Copper wire must not touch the iron where it turns round the ends of a motor's stator. One insulating piece covers each end; both ends use the same design, 3,000 a year. Heights are from the iron's face.

- Iron: bore 28 mm, nine teeth 5 mm wide, slots with 2 mm mouths reaching from radius 15.1 to 23.2 mm.
- Slot liners stand out 1.8 mm. The slots are skewed 20° over the iron's 45 mm, so the liners turn 0.8° about the axis over that height.
- Coils of 0.5 mm wire bend over each tooth, pulled tight, and must slip neither into the bore nor outward.
- Rotor: 27 mm across.
- Front room: 50.6 mm across and 9 mm deep.
- Rear: a terminal ring fits over the outside, 49.4 mm across, from 3 mm up. Three of its ribs, 2 mm wide at their root 8.3 mm up and drafted 1°, reach down to 5 mm, in line with slots at 20°, 140° and 260° from a tooth.
- Winding temperature up to 155 °C.

The shape is all walls and ridges, and there are 3,000 a year, so I mould it. PPS-GF40 stands 155 °C and stays stiff under tight wire.

The base is 1.8 mm thick, level with the liners' ends, and its openings are 0.15 mm larger all round than the slots. The liners lie 0.06 mm inside the slots, which makes 0.21 mm. The cap is set to the middle of the liners' lean, 0.4° each way or 0.16 mm at the slots' bottom, so it clears them by 0.05 mm. Over each tooth lies a ridge with 1 mm rounded edges, so the wire never bends over a sharp corner. A fence at the bore, 5.5 mm high, and an outer wall, 7 mm high, 1.2 mm thick at its foot and 1 mm at its top, keep the coil in its place. The fence's bore starts at 28.2 mm, clear of the rotor.

Three notches in the outer wall take the terminal ring's ribs. The ribs are still 1.95 mm wide at the wall's top, so notches 2 mm wide without draft would leave 0.02 mm a side, less than two mouldings vary. The notches are therefore 2.2 mm wide at their floor and draft 1°, as the ribs do, which leaves 0.16 mm a side over their whole depth. The fence, the outer wall and the slot openings draft 1° away from the iron's side, so a flat plate can form that face and a two-plate tool is enough. The gate is on the rim at the iron's face, where the 50.6 mm room leaves 0.6 mm for its stub. From 3 mm up the stub would foul the terminal ring.

CAD program (build123d, mm):

```python
"""End cap. It covers the iron's end. The wire runs over a rounded ridge on each tooth, between a fence at the bore and the outer wall."""

import math
from build123d import *

DRAFT = 1
STATOR_BORE = 28
SLOTS = 9
TOOTH_W, SLOT_MOUTH, SLOT_LIP, SLOT_BOTTOM, BOTTOM_ANGLE = 5, 2, 15.1, 23.2, 7
LINER_T, LINER_GAP, CUFF = 0.2, 0.06, 1.8       # the cuff stands out of the stack, and is the creepage path at its ends
CAP_D, CAP_H, CAP_WALL, CAP_PLAY = 49.4, 7, 1.2, 0.15       # end caps, and how far their openings stand back from the slots' outline
CAP_BORE, CAP_FENCE_D, CAP_FENCE_H, RIDGE_R = 28.2, 31.6, 5.5, 1
NOTCH_W = 2.2       # at the floor, where the terminal ring's ribs are 1.88 wide
RIB_FOOT = 5


def polar(radius, angle):
    return radius * math.cos(math.radians(angle)), radius * math.sin(math.radians(angle))


def turn(point, angle):
    c, s = polar(1, angle)
    return point[0] * c - point[1] * s, point[0] * s + point[1] * c


def bevelled(corners):
    """The points of a closed outline whose corners (a, b, chamfer) are cut off."""
    points = []
    for k, (a, b, *chamfer) in enumerate(corners):
        if not chamfer:
            points.append((a, b))
            continue
        for other in corners[k - 1], corners[(k + 1) % len(corners)]:
            share = chamfer[0] / math.dist((a, b), other[:2])
            points.append((a + (other[0] - a) * share, b + (other[1] - b) * share))
    return points


def half_section(outside, inside=None):
    """The face to revolve about z between an outside and an inside outline; solid if there is no inside."""
    inside = inside or [(0, outside[0][1]), (0, outside[-1][1])]
    with BuildSketch(Plane.XZ) as section:
        with BuildLine():
            Polyline(bevelled([(d / 2, *rest) for d, *rest in outside + inside[::-1]]), close=True)
        make_face()
    return section.sketch


HALF_SLOT = 180 / SLOTS
VARNISH = 0.02
SLOT_SLOPE, BOTTOM_SLOPE, DRAFT_SLOPE = (math.tan(math.radians(angle)) for angle in (HALF_SLOT, BOTTOM_ANGLE, DRAFT))
SLOT_COS = math.cos(math.radians(HALF_SLOT))


def slot_wall(inset):
    """One side of the slot on +x, moved into the slot by inset: the mouth's edge, the tooth's neck and root, the slot's middle."""
    lip, bottom, side = SLOT_LIP + inset, SLOT_BOTTOM - inset, (TOOTH_W / 2 + inset) / SLOT_COS
    root = (bottom * SLOT_SLOPE - side) / (1 + SLOT_SLOPE * BOTTOM_SLOPE)
    return [(lip, SLOT_MOUTH / 2), (lip, lip * SLOT_SLOPE - side), (bottom - root * BOTTOM_SLOPE, root), (bottom, 0)]


def mirrored(side):
    return side + [(x, -y, *rest) for x, y, *rest in side[-2::-1]]


def slot_outline(grown=0):
    mouth = SLOT_MOUTH / 2 + grown
    return mirrored([(STATOR_BORE / 2 - 1, mouth), (SLOT_LIP - grown, mouth)] + slot_wall(-grown)[1:])[::-1]


def level(points, z, angle=0):
    return Face(Wire.make_polygon([(*turn(p, angle), z) for p in points]))


COIL_INSET = LINER_GAP + LINER_T + VARNISH


def drafted(d, start, end):
    """A moulded diameter that is d at start, where it is at end: it narrows as z rises."""
    return d - 2 * (end - start) * DRAFT_SLOPE


CAP_INSIDE_D = CAP_D - 2 * CAP_WALL
RIBS = 3

with BuildPart() as cap:
    revolve(half_section([(CAP_D, 0), (drafted(CAP_D, 0, CAP_H), CAP_H), (drafted(CAP_INSIDE_D, CAP_H, CUFF), CAP_H), (CAP_INSIDE_D, CUFF),
                          (CAP_FENCE_D, CUFF), (drafted(CAP_FENCE_D, CUFF, CAP_FENCE_H), CAP_FENCE_H)],
                         [(CAP_BORE, 0), (drafted(CAP_BORE, CAP_FENCE_H, 0), CAP_FENCE_H)]), Axis.Z)
    for k in range(SLOTS):
        with BuildSketch(Plane.YZ.rotated((0, 0, 2 * HALF_SLOT * k)).offset(SLOT_LIP)) as ridge:
            Rectangle(TOOTH_W - 4 * CAP_PLAY, CUFF + RIDGE_R + COIL_INSET - VARNISH, align=(Align.CENTER, Align.MIN))
            fillet(ridge.vertices().group_by(Axis.Y)[-1], RIDGE_R)
        extrude(amount=(CAP_D - CAP_WALL) / 2 - SLOT_LIP)
        loft([level(slot_outline(CAP_PLAY + z * DRAFT_SLOPE), z, HALF_SLOT * (2 * k + 1)) for z in (0, CAP_FENCE_H)], mode=Mode.SUBTRACT)
    with BuildSketch(Plane.XY.offset(CAP_H)):       # the notches narrow from the wall's top to their floor
        with PolarLocations(CAP_D / 2, RIBS, HALF_SLOT):
            Rectangle(4 * CAP_WALL, drafted(NOTCH_W, CAP_H, RIB_FOOT))
    extrude(amount=RIB_FOOT - CAP_H, taper=DRAFT, mode=Mode.SUBTRACT)

result = cap.part
```
